Each half of a robot's bumper is a metal rail with a rubber pad glued over it. Four of these parts fix it to the base plate. Datum: the base's top face, where it meets the rail's inner face.

- The rail stands upright against the base's edge, so inward knocks go straight into the base. This part takes outward pulls and the half bumper's weight, about 0.9 kg over four.
- Two M4 countersunk screws come in through the rail, 15 mm apart and 11 mm up. The pad hides their heads.
- One M5 screw comes up through the base, midway between them and 6 mm in from the rail.
- The rail must come off with its pad on.
- A cover's tongue passes 24 mm above the base.
- 48 are needed a year.

Since the pad hides the M4 heads, the lug stays on the rail for good. The joint that opens is the M5 screw from below.

The lug is a plain block, 24 x 12 x 18 mm, sawn from 6061 flat bar. At 48 a year a bent bracket would also do, but a block needs only sawing, drilling and tapping in one jig.

The M5 thread is 11 mm deep, over twice its diameter. The M4 threads go right through on each side of it, 7.5 mm out, which leaves 3 mm of metal between the threads. At 12 mm deep, the block puts the M5 screw in its middle. The height of 18 mm closes the M5 hole above and stays 6 mm under the cover's tongue.

The model, in OpenSCAD:

```openscad
// Rail lug.

$fn = 96;

eps = 0.01;
m5_pitch = 0.8;
lug_size = [24, 12, 18];
lug_screws = [[-7.5, 11], [7.5, 11]];  // x, z

// A blind thread, drilled three pitches deeper, from its mouth at the origin up along z.
module tapped(m, pitch, depth) {
    core = m - pitch;
    drilled = depth + 3 * pitch;
    rotate_extrude()
        polygon([
            [0, -eps],
            [m / 2, -eps],
            [m / 2, depth],
            [core / 2, depth],
            [core / 2, drilled],
            [0, drilled + 0.3 * core]
        ]);
}

// Screwed from under the base, so that a rail comes off with its pad on.
// The origin is the mouth of the M5 hole, 6 mm in from the brief's datum: the rail lies against the face at y = 6.
module rail_lug() {
    difference() {
        translate([-lug_size[0] / 2, -lug_size[1] / 2, 0])
            cube(lug_size);
        tapped(5, m5_pitch, 11);
        for (p = lug_screws)
            translate([p[0], 0, p[1]])
                rotate([90, 0, 0])
                    cylinder(d = 4, h = lug_size[1] + 2 * eps, center = true);
    }
}

rail_lug();
```
